- Joins the upper and lower frame beams of a transformer beside its middle core limb, and bonds them electrically.
- Datum: halfway between two horizontal steel pins, 35.6 mm in diameter, at z = ±485. They pass right through this part.
- The pins pull apart with 12.5 kN: 6 kN from pressing the coils, the rest from a 2 g lift. There must be no slack to take up.
- Space between core and beams: 14 mm, of which insulation takes 6 mm. Width up to 80 mm.
- Earth brackets on the beams meet it with two M8 bolts at each end, at x = ±16, z = −560 and z = 580. Their nuts' side is out of reach.
- 1,000 a year, indoors.

With 8 mm of depth left, this is a flat bar: S235, 70 × 8 mm, sawn to 1,160 mm and zinc plated so that its bare ends keep a good contact.

The pin holes are 37 mm, which lets the beams go on easily. Their pitch is 968.6 mm, 1.4 mm less than that of the pins. Each pin therefore bears on the outer side of its hole from the start, and the clearance adds no slack.

Beside a hole 33 mm of width remains, so 12,500 / (33 × 8) gives 47 MPa. The pin bears on the plate at 44 MPa.

The bar runs past both beams to reach the brackets. As no nut can be held behind it, its four bolt holes are tapped M8 through the full 8 mm.

CAD program (build123d, mm):

```python
"""Earth tie. The centre limb's tie plate. Its bare ends are bolted to both clamps, which bonds the upper one to earth and keeps the plate on its pins. Drawn lying on its core side: y here is the brief's z, from the same datum."""

from build123d import *

FOOT_H = 50
DAMPER_T = 5
BRACKET_H = 30
PACKETS = ((180, 50), (170, 64), (155, 77), (135, 89), (115, 98), (95, 106))  # sheet width and half stack, 323 cm2 net
CORE_W = PACKETS[0][0]
WINDOW_H = 790
YOKE_PITCH = WINDOW_H + CORE_W
LOWER_YOKE_Z = FOOT_H + DAMPER_T + CORE_W / 2
CORE_Z = LOWER_YOKE_Z + YOKE_PITCH / 2
TIE_W = 70
TIE_T = 8
PIN_D = 35.6
PIN_HOLE = 37
TIE_HOLE_PITCH = YOKE_PITCH - (PIN_HOLE - PIN_D)
CLAMP_H = 120
LOWER_CLAMP_Z = FOOT_H + DAMPER_T + BRACKET_H + CLAMP_H / 2
UPPER_CLAMP_Z = 1135
BED_Z, TOP_Z = LOWER_CLAMP_Z + CLAMP_H / 2, UPPER_CLAMP_Z + CLAMP_H / 2
CLEAT_LEG = 25
CLEAT_BOLT_PITCH = 32
CLEAT_BOLT_Z = 15
EARTH_TIE_ENDS = (BED_Z - CLAMP_H - CLEAT_LEG - CORE_Z, TOP_Z + CLEAT_LEG - CORE_Z)
EARTH_TIE_HOLES = [(side * CLEAT_BOLT_PITCH / 2, end + inward * (CLEAT_LEG - CLEAT_BOLT_Z)) for end, inward in zip(EARTH_TIE_ENDS, (1, -1)) for side in (-1, 1)]
ON_BASE = (Align.CENTER, Align.CENTER, Align.MIN)


def tie_plate(bottom, top):
    """Held taut by the two pressure screws beside it, each set to 3 kN (7 N m): the pins bear on the outer side of each hole."""
    with BuildPart() as plate:
        with Locations((0, (bottom + top) / 2)):
            Box(TIE_W, top - bottom, TIE_T, align=ON_BASE)
        with GridLocations(0, TIE_HOLE_PITCH, 1, 2):
            Hole(PIN_HOLE / 2)
    return plate.part


with BuildPart() as plate:
    add(tie_plate(*EARTH_TIE_ENDS))
    with Locations(*EARTH_TIE_HOLES):
        Hole(8 / 2)  # M8

result = plate.part
```
